- Job: a bright trim that hides the screws in the crown of a robot's plastic cover. Service staff lift it off by hand, without tools.
- Datum: the crown's flat top and the robot's axis.
- The crown is flat from its hole, at radius 118 mm, to radius 130 mm. From there it falls as a cone to radius 159 mm, 18.5 mm lower.
- Six flush screw heads lie at radius 123.5 mm. Between them, on the same circle, are six flush magnets 6 mm across.
- A column of radius 104 mm rises through the crown. The collar must slide up along it, clear of the screws.
- Bathed in UV-C from lamps above, and wiped with disinfectant.
- 150 a year.

Magnets are already in the crown, so the collar only has to be magnetic, and lamp light and disinfectant call for stainless steel. Ferritic grade 430 is both. The shape is round and wanted 150 times a year, which suits spinning from 0.8 mm sheet over a simple former.

Its hole has a radius of 117 mm. That covers the plastic's cut edge by 1 mm and still passes the column with 13 mm to spare. The flat lies on the magnets.

The sloping part stands 1 mm further out than the cone, about half a millimetre off it. The collar therefore seats on the flat alone and can't rock on an uneven cone. It ends at radius 160 mm and hides the whole slope.

Fingers lift it by the rim, and thin sheet cuts. Rim and hole are both rounded to 0.3 mm.

The part in build123d (millimetres):

```python
"""Collar."""

from build123d import *

DOME_T = 2.5
DOME_SHOULDER = (159, 419)
COLLAR_T, COLLAR_FLAT_R, COLLAR_HOLE_R, COLLAR_EDGE = 0.8, 130, 117, 0.3
COLUMN_Z = 438
PLATE_T = 3
NECK_Z = COLUMN_Z - 2 * PLATE_T
DOME_TOP = NECK_Z + PLATE_T + DOME_T


def collar_line():
    """The collar's inside, from its hole to its rim, as (radius, z) with the flat at z = 0."""
    with BuildLine() as line:
        FilletPolyline((COLLAR_HOLE_R, 0), (COLLAR_FLAT_R + 1, 0), (DOME_SHOULDER[0] + 1, DOME_SHOULDER[1] - DOME_TOP), radius=4)
    return line.wire()


inside = collar_line()
rim, way = inside @ 1, inside % 1
out = Vector(-way.Y, way.X) * COLLAR_T
with BuildPart() as collar:
    with BuildSketch(Plane.XZ) as section:
        with BuildLine():
            add(inside)
            FilletPolyline((COLLAR_HOLE_R, COLLAR_T), (COLLAR_FLAT_R + 1 + COLLAR_T * out.X / (COLLAR_T + out.Y), COLLAR_T), rim + out, radius=4 + COLLAR_T)
            Line(rim, rim + out)
            Line((COLLAR_HOLE_R, 0), (COLLAR_HOLE_R, COLLAR_T))
        make_face()
        outward = section.vertices().sort_by(Axis.X)
        fillet(outward[:2] + outward[-2:], COLLAR_EDGE)  # hole and rim, where a hand lifts it off
    revolve(axis=Axis.Z)

result = collar.part
```
